We need the carrier-side end of a welded bracket box on a demolition tool. Take the box's centre as origin. Two side plates, 15 mm thick, have their inner faces at y = ±160 and reach x = ±208; two end walls, 12 mm thick, have theirs at x = ±180. All four are welded to this part.

A flat mounting plate, 426 in x by 520 in y, is bolted against its other face with eight M16 screws at x = ±62 and ±186, y = ±232, with nuts behind. Fitters must reach into the box from this end to place a swivel with a 164 flange and to tighten screws on a 208 circle.

The excavator's prying brings up to 61 kNm through the joint, from any side. The plate is painted and works in rain and rubble. 200 a year.

The plate must pass the moment from screws outside the box into walls that stand further in, and still leave the box open. I give it the mounting plate's outline, 426 x 520 mm, so that the two faces bear on each other right to the edge.

With the joint tilting about its far edge, 61 kNm puts about 47 kN on each end screw, 57 mm outside the side plate. If the mounting plate holds it flat, a strip 89 mm wide and 20 mm thick bends to about 230 MPa. S355 takes that and welds easily.

The window is 330 x 290 mm with corners of 30 mm. It leaves a land 15 mm wide inside all four walls for the weld, and lets the swivel and a long wrench in. Laser cutting gives outline and window in one go. The eight 17.5 mm holes are drilled.

The model, in CadQuery:

```python
"""Top plate."""

import cadquery as cq

CLEAR = {8: 9, 10: 11, 12: 13.5, 14: 15.5, 16: 17.5}
MOUNT_T, MOUNT_SIZE, MOUNT_R = 20, (426, 520), 10
MOUNT_SCREW = 16
MOUNT_PITCH = 124
MOUNT_ROW = 232
MOUNT_HOLES = [(k * MOUNT_PITCH, z) for z in (MOUNT_ROW, -MOUNT_ROW) for k in (-1.5, -0.5, 0.5, 1.5)]
TOP_WINDOW = (330, 290)


def make_mounting_plate():
    """The mounting plate; the top plate shares its outline, thickness and screw holes."""
    return (
        cq.Workplane("XY")
        .rect(*MOUNT_SIZE)
        .extrude(MOUNT_T)
        .edges("|Z")
        .fillet(MOUNT_R)
        .faces(">Z")
        .workplane(origin=(0, 0, MOUNT_T))
        .pushPoints(MOUNT_HOLES)
        .hole(CLEAR[MOUNT_SCREW])
    )


window = cq.Workplane("XY").rect(*TOP_WINDOW).extrude(MOUNT_T).edges("|Z").fillet(30)

result = make_mounting_plate().cut(window)
```
